A stainless vacuum chamber stands on four feet. One is fast, and the other three ride on slide bearings, so that the shell can grow when it is baked at 100 °C. This is the foot over a slide bearing.

- Below, it stands on the bearing's round stainless shoe, 320 across, whose top lies 60 mm over the floor.
- Above, it carries a stainless rib cap 245 wide, whose underside lies 510 over the floor.
- Two box ribs cross over that cap. The middles of their webs lie 111.5 from the foot's axis one way and 107.5 the other way.
- Load: at most 75 t on the four feet. If the shell rocks onto two of them, one foot takes 368 kN.
- The bearing drags sideways with up to a tenth of the load. Each slides straight away from the fast foot, so one of the three drags aslant to its foot's sides.
- One of the feet also carries a 12 kg coupling plate on its outer side, 100 high, with its middle 150 over the floor.
- Three are needed a year.

The foot is a short column between two flat faces, so I saw it from square hollow section: 220 x 220 x 10, 450 long. It is 304L because the shoe below and the rib cap above are stainless, and it is welded to both.

The width follows the ribs. At 220 the walls' middles lie 105 from the axis, close under the webs of both ribs, so the load goes from wall to web and hardly bends the cap. Over its rounded corners the section measures 295, which leaves room for a weld on the 320 shoe.

The section has about 8140 mm². The upright load gives 368 000 / 8140 = 45 MPa. The bearing's drag acts under the shoe, 30 below the foot. One foot is dragged aslant, so I reckon across the corners, where the section modulus is about 400 000 mm³: that adds 36 800 x 480 / 400 000 = 44 MPa at the top. Together that is 89 MPa, where 304L yields near 200 cold and near 145 at 100 °C.

The flat sides also take the coupling plate without a bracket. The foot is painted with the shell.

CAD program (build123d, mm):

```python
"""Sliding foot. z = 0 is its lower end, on the shoe, 60 over the floor."""

from build123d import *

AXIS_Z = 3050
HALF_H = 2250
FLANGE_W = 290
FOOT_W = 220
FOOT_WALL = 10
FOOT_SHOE_Z = 60
STAINLESS = "stainless steel 304L"
GREY = "#b4b4b0 paint"
Z = Vector(0, 0, 1)
PIECES = {}


def listed(entry):
    def note(make):
        folder = make.__name__.removeprefix("make_")
        PIECES[folder.replace("_", " ").capitalize()] = entry if "bought" in entry else {"folder": folder, **entry}
        return make

    return note


def made(material, finish, **more):
    return listed({"material": material, "finish": finish, **more})


def rect(x0, x1, y0, y1, *r):
    return [(x0, y0, *r), (x1, y0, *r), (x1, y1, *r), (x0, y1, *r)]


def centred(w, h, x=0, y=0, *r):
    return rect(x - w / 2, x + w / 2, y - h / 2, y + h / 2, *r)


def outline(points, cuts=(), holes=()):
    """A sketch through corners (x, y), (x, y, radius) or (x, y, -chamfer), less cut-outs and holes (x, y, d)."""
    with BuildSketch() as sketch:
        Polygon(*[p[:2] for p in points], align=None)
        for x, y, r in (p for p in points if len(p) == 3):
            (fillet if r > 0 else chamfer)(sketch.vertices().sort_by_distance((x, y, 0))[0], abs(r))
        if cuts:
            add([outline(cut) for cut in cuts], mode=Mode.SUBTRACT)
        for d in {h[2] for h in holes}:
            with Locations(*[h[:2] for h in holes if h[2] == d]):
                Circle(d / 2, mode=Mode.SUBTRACT)
    return sketch.sketch


def box_section(w, h, wall):
    return outline(centred(w, h, 0, 0, 2 * wall), [centred(w - 2 * wall, h - 2 * wall, 0, 0, wall)])


def box_tube(w, h, wall, length):
    with BuildPart() as piece:
        extrude(box_section(w, h, wall), amount=length, dir=Z)
    return piece.part


def shell_foot(base):
    return box_tube(FOOT_W, FOOT_W, FOOT_WALL, AXIS_Z - HALF_H - FLANGE_W - base)


@made(STAINLESS, GREY)
def make_sliding_foot():
    return shell_foot(FOOT_SHOE_Z)


result = make_sliding_foot()
```
